- Finishes the inner end of a mesh trough, where returned table tennis balls roll off into a basket.
- Trough: knitted netting, 212 mm wide there, sewn to a hem along each side. The band is sewn flat on top, flush with the end and both sides.
- Balls: 40 mm, 2.7 g, rolling down a slope of about 6.6°.
- The netting gives under the balls, so the band must bend with it.
- Two per machine, 6,000 a year.

Bare netting would fray at its cut end and catch the balls just where they should leave. A plain strip of 0.8 mm fabric covers that end, gives the stitches something firm to hold, and still bends with the netting.

It is 212 mm wide to match the netting. Along the roll I make it 60 mm, one and a half balls, so a ball is wholly over smooth cloth before it reaches the edge.

A rectangle like this needs only a simple steel-rule die, cut straight from the roll. The corners are rounded 2 mm, so that they don't lift and fray.

CAD program (build123d, mm):

```python
"""Trough band."""

from build123d import *

CLOTH = 0.8
BAND_W, TROUGH_Y = 60, 106


def outline(*corners):
    """A polygon; a third number rounds that corner."""
    anticlockwise = sum(a[0] * b[1] - a[1] * b[0] for a, b in zip(corners, corners[1:] + corners[:1])) > 0
    with BuildSketch() as sketch:
        Polygon(*[corner[:2] for corner in corners[::1 if anticlockwise else -1]], align=None)
        for x, y, *radius in corners:
            if radius:
                fillet(sketch.vertices().sort_by_distance((x, y, 0))[0], radius[0])
    return sketch.sketch


def oblong(x0, y0, x1, y1, r=0):
    return outline(*[(x, y, r) if r else (x, y) for x, y in ((x0, y0), (x1, y0), (x1, y1), (x0, y1))])


with BuildPart() as part:
    extrude(oblong(0, -TROUGH_Y, BAND_W, TROUGH_Y, 2), CLOTH)

result = part.part
```
